In the middle of a welding table is a well, 198 mm across, with a pipe for the air tube below it. It needs a lid that keeps spatter out and carries the fixture's air outlet.

The lid rests on a ledge that runs inward from the wall to 156 mm, with four M5 threads on a 176 mm circle. It has to come out upward through the faceplate's 196 mm bore without removing the plate. The outlet is a bulkhead coupling with an M16x1 body and a 19 mm hexagon, on the axis. It hangs on its air tube from below, and a fitter must be able to take the lid off and leave it there. Nobody stands on it, and air pressure doesn't load it. 60 a year.

It is a flat disc with five holes, so laser-cut sheet is enough. I use 2 mm DC01, zinc-plated: steel survives hot spatter that would burn through a plastic lid, and the ledge supports the edge all round.

The bore above is 196 mm. At 192 mm the disc lifts out with 2 mm to spare on each side and still covers the 156 mm opening by 18 mm all round.

The centre hole is 16.5 mm, larger than the coupling's thread but smaller than its hexagon. The coupling comes up from below and its nut goes on top. With the nut off, the lid lifts away over the thread and leaves the coupling on its tube. Four 5.5 mm holes on the 176 mm circle take the M5 screws, with 5 mm of metal outside them.

The part in build123d (millimetres):

```python
"""Pipe cap. Closes the hub's well against spatter, and holds the coupling for the fixture's air, whose tube insulates it.
The coupling's nut is on top: with it undone the cap lifts off, and leaves the coupling on its tube with the collet in reach."""

import math
from build123d import *

CLEAR = {3: 3.4, 4: 4.5, 5: 5.5, 6: 6.6, 8: 9, 10: 11, 12: 13.5, 16: 17.5}  # ISO 273, medium
SHEET = 2
AIR_D = 16
PLATE_BORE = 196
CAP_D, CAP_CIRCLE, CAP_M = PLATE_BORE - 4, 176, 5  # it comes out through the bore


def ring(d, count, start=0, at=(0, 0)):
    """Points spaced evenly on a circle."""
    angles = [math.radians(start + 360 * k / count) for k in range(count)]
    return [(at[0] + d / 2 * math.cos(a), at[1] + d / 2 * math.sin(a)) for a in angles]


CAP_SCREWS = ring(CAP_CIRCLE, 4, 45)


def holes(spots, d, z0, z1, face=Plane.XY):
    """Cuts round holes from z0 to z1 into the part in hand."""
    with Locations(*[face.location * Pos(x, y, (z0 + z1) / 2) for x, y in spots]):
        Cylinder(d / 2, abs(z1 - z0), mode=Mode.SUBTRACT)


with BuildPart() as cap:
    with BuildSketch():
        Circle(CAP_D / 2)
    extrude(amount=SHEET)
    holes([(0, 0)], AIR_D + 0.5, 0, SHEET)
    holes(CAP_SCREWS, CLEAR[CAP_M], 0, SHEET)

result = cap.part
```
